Two computers ride in the nose of a moving simulator deck and need a floor under them that also lets in their cooling air, 200 m³/h from below. x is measured from the deck's middle, y forward from the motion base's centre, which lies 1100 behind the deck's front, in mm.

The floor rests on 40 wide tubes that run along y at x 0, ±460 and ±698, between posts and cross tubes whose faces are at y 148 and 1058. M5 threads wait in them at x ±698, y 353 and 853, and at x 0, y 263 and 943. Heads of M12 bolts clamp down at x ±460, y 300 and 440.

Each computer weighs 16 kg, covers 430 × 420 round ±265, 800, and is held by M5 screws at x ±41 and ±489, y 630 and 970. It draws air at its rear. The deck heaves at 5 m/s². Nothing can be reached from below. Five a year.

A 16 kg computer weighs on the tray with 16 × 14.8 = 237 N, and tubes run near both its edges. A 2 mm DC01 sheet carries that, laser-cut flat and powder-coated.

It measures 1,428 × 894 mm and leaves 8 mm to the posts at each end, so it can be slid in between them. Eight 6.4 mm holes take clinch nuts for the computers, since no one can hold a nut below. The nuts miss the tubes by at least 4 mm. Six 5.5 mm holes hold the tray, and four 13.5 mm holes pass the deck's bolts.

Behind each computer are eight slots, 240 × 8 mm, between the tubes, so no tube blocks them. Sixteen slots give 0.030 m², and 200 m³/h passes at 1.8 m/s. The 8 mm bars between them keep the sheet in one piece.

The model, in CadQuery:

```python
"""Nose tray."""

import cadquery as cq

STEP_Y = 152
NOSE_W = 1440
DECK_Y1 = 1100
SKIN_T = 2
TRAY_T = 2
TUBE = 40
NOSE_X = NOSE_W / 2 - SKIN_T - TUBE / 2
MID_Y = STEP_Y - 24
FRONT_Y = DECK_Y1 - SKIN_T - TUBE / 2
NOSE_Y = (MID_Y + FRONT_Y) / 2
NOSE_L = FRONT_Y - MID_Y - TUBE
NOSE_BEARER_X = 460
TRAY_BEARER_SCREWS = (-340, 340)
NOSE_DECK_BOLTS = (300, 440)
NOSE_TOP_SCREWS = (-250, 250)
PC_SIZE = (430, 420, 177)
PCS = [(-265, 800), (265, 800), (-520, -480)]
AIR_SLOT, AIR_PITCH, AIR_ROWS = (240, 8), 16, 8  # air comes in through the tray, behind each computer
NOSE_INLETS = [(x, 450) for x in (-230, 230)]
CLEAR = {3: 3.4, 4: 4.5, 5: 5.5, 6: 6.6, 8: 9, 10: 11, 12: 13.5, 16: 17.5}
CLINCH = {4: (5.4, 7.9), 5: (6.4, 8.7)}


def shifted(points, by):
    return [(x + by[0], y + by[1]) for x, y in points]


def ears(size):
    """Where the screws of a flanged unit stand: one in each ear, or two if the unit is deep."""
    rows = (0,) if size[1] < 400 else (40 - size[1] / 2, size[1] / 2 - 40)
    return [(side * (size[0] / 2 + 9), y) for side in (-1, 1) for y in rows]


NOSE_TRAY_SCREWS = [(side * NOSE_X, NOSE_Y + y) for side in (-1, 1) for y in NOSE_TOP_SCREWS] + [(0, NOSE_Y + y) for y in TRAY_BEARER_SCREWS]
NOSE_UNIT_SCREWS = [p for at in PCS[:2] for p in shifted(ears(PC_SIZE), at)]


def air_inlets(fields):
    return [(x, y + AIR_PITCH * k) for x, y in fields for k in range(AIR_ROWS)]


def make_nose_tray():
    return (
        cq.Workplane("XY")
        .center(0, NOSE_Y)
        .rect(NOSE_W - 12, NOSE_L - 16)
        .extrude(TRAY_T)
        .edges("|Z")
        .fillet(5)
        .faces(">Z")
        .workplane(origin=(0, 0, TRAY_T))
        .pushPoints([(side * NOSE_BEARER_X, y) for side in (-1, 1) for y in NOSE_DECK_BOLTS])
        .hole(CLEAR[12])
        .pushPoints(NOSE_TRAY_SCREWS)
        .hole(CLEAR[5])
        .pushPoints(NOSE_UNIT_SCREWS)
        .hole(CLINCH[5][0])
        .pushPoints(air_inlets(NOSE_INLETS))
        .slot2D(*AIR_SLOT)
        .cutBlind(-TRAY_T)
    )


result = make_nose_tray()
```
